- Closes each end of a brush roller on a pool robot: it passes torque between a track and the roller's tube, and it carries the roller in a bearing bush.
- Datum: the roller's axis and the tube's end face; outward is positive.
- Tube: 50 mm outside, 45 mm bore, with a 4 mm cross hole at −9 for a spring pin.
- Track: 24 mm wide, from +5 to +29, inner teeth 2.5 mm high. It needs 28 grooves at 8 mm pitch, measured 2 mm outside the rim, and must not wander inward.
- Bush: from +28.75 to +41. Its bore narrows from 12.35 mm to 12.14 mm at the outer end, and a 45° lead-in opens it to 13.3 mm at the inner end.
- Loads: up to 164 N radially from the track and 2.9 N·m of torque at the motor's rating, at 69 rpm in both directions; up to 390 N and 7 N·m at the motor's peak, when the drive jams.
- Runs flooded in pool water; air must escape from the tube.
- 120,000 a year.

One moulding does three jobs, so there is nothing to align. Acetal suits the teeth and the wet journal.

The rim has a radius of 33.65 mm, 28 grooves, and an inboard flange that stops the track. A spigot reaches 21 mm into the tube, 0.4 mm under its bore at the mouth, and six ribs stop against the tube's end. The cross pin carries the torque. The spigot's wall is 42.1 mm across at its middle: 2,900 / 42.1 = 69 N on each side, or about 8 MPa in the wall, and 19 MPa in a jam.

The journal is 12.1 mm at its root. At 164 N and 6.5 mm to the middle of the bush, bending is about 7 MPa, even with the 6.4 mm core that keeps its wall even. A jam brings it to 16 MPa; acetal yields at about 60 MPa. A radius at the root lies in the bush's lead-in.

Four 6 mm holes in the web let air out. Two slides form the pin holes; all the rest draws along the axis.

CAD program (CadQuery, mm):

```python
"""End wheel. z runs outward along the roller's axis, from the roller's middle; the tube's end face lies at z = 166."""

import math
import cadquery as cq

DRAFT = 1
TOOTH_PITCH, TOOTH_HEIGHT, TRACK_BAND = 8, 2.5, 4  # the pitch lies on the middle of the band, about which the track bends
WHEEL_TEETH = 28
WHEEL_R = WHEEL_TEETH * TOOTH_PITCH / math.tau - TRACK_BAND / 2
TRACK_X = 171
TRACK_WIDTH = 24
TRACK_END = TRACK_X + TRACK_WIDTH
JOURNAL_D, JOURNAL_END = 12, 207
TUBE_OD, TUBE_WALL, TUBE_HALF = 50, 2.5, 166
CROSS_PIN_D, CROSS_PIN_X = 4, 157


def slope(degrees):
    return math.tan(math.radians(degrees))


def peg(z0, z1, d, draft=DRAFT):
    """Round boss or hole on the axis, d across at z0, narrowing toward z1 by the draft."""
    height = abs(z1 - z0)
    way = cq.Vector(0, 0, math.copysign(1, z1 - z0))
    return cq.Workplane(
        obj=cq.Solid.makeCone(d / 2, d / 2 - height * slope(draft), height, cq.Vector(0, 0, z0), way)
    )


def facing_down(z):
    """Workplane at height z that extrudes toward the roller's middle."""
    return cq.Workplane(cq.Plane(origin=(0, 0, z), xDir=(1, 0, 0), normal=(0, 0, -1)))


def toothed(radius, teeth, z0, z1):
    """Rim with grooves for the track's teeth."""
    depth = -TOOTH_HEIGHT - 0.3
    grooves = (
        cq.Sketch()
        .parray(radius, 0, 360, teeth)
        .polygon([(0.6, -2.5), (0.6, 2.5), (depth, 1.5), (depth, -1.5), (0.6, -2.5)])
    )
    # the grooves run out through the lower end of the rim
    cutter = facing_down(z1).placeSketch(grooves).extrude(z1 - z0 + 1, taper=0.5)
    return peg(z0, z1, 2 * radius, 0.5).cut(cutter)


FLOOD_HOLES = [(-15, 0), (15, 0), (0, -15), (0, 15)]

web, bore = TRACK_END - 3.2, TUBE_OD - 2 * TUBE_WALL


def in_corner(edge):
    """Edges around the floors of the web, and those where the ribs meet the spigot and the rim."""
    p = edge.positionAt(0.5)
    on_floor = abs(p.z - web) < 0.01
    along_rib = TRACK_X < p.z < web and abs(p.y) > 1
    return 19 < math.hypot(p.x, p.y) < WHEEL_R - 4 and (on_floor or along_rib)


wheel = (
    toothed(WHEEL_R, WHEEL_TEETH, TRACK_X - 0.5, TRACK_END - 0.5)
    .union(peg(TRACK_X - 3, TRACK_X - 0.5, 2 * WHEEL_R + 11))
    .cut(peg(TRACK_X - 3, web, 2 * WHEEL_R - 9.4, 0.7))
)

# spigot that slips into the tube, with ribs as its stop and a hole for the cross pin
spigot = peg(web + 1, CROSS_PIN_X - 12, bore - 0.4 + 2 * (web + 1 - TUBE_HALF) * slope(0.7), 0.7)
ribs = (
    facing_down(web + 1)
    .polarArray(25.5, 30, 360, 6)
    .rect(8.4, 2.2)
    .extrude(web + 1 - TUBE_HALF, taper=0.5)
)
flood_holes = (
    cq.Workplane("XY", origin=(0, 0, web))
    .pushPoints(FLOOD_HOLES)
    .circle(6 / 2)
    .extrude(TRACK_END - web)
)
cross_pin = cq.Workplane("YZ").center(0, CROSS_PIN_X).circle(CROSS_PIN_D / 2).extrude(30, both=True)

wheel = (
    wheel.union(spigot)
    .union(ribs)
    .cut(peg(CROSS_PIN_X - 12, web, bore - 4.8, 0.7))
    .cut(flood_holes)  # let the air out of the tube
    .cut(cross_pin)
    .union(peg(TRACK_END - 1, JOURNAL_END, JOURNAL_D + 0.1, 0.6))
    .cut(peg(web, JOURNAL_END - 2.5, 6.4))
)

wheel = wheel.edges().filter(in_corner).fillet(1.3)
# foot of the journal, which lies in the lead-in of the bush, and the end of its bore
wheel = wheel.edges(
    cq.selectors.BoxSelector((-7, -7, web + 1), (7, 7, JOURNAL_END - 1), boundingbox=True)
).fillet(0.6)
wheel = wheel.faces(">Z").edges().chamfer(0.6)

result = wheel
```
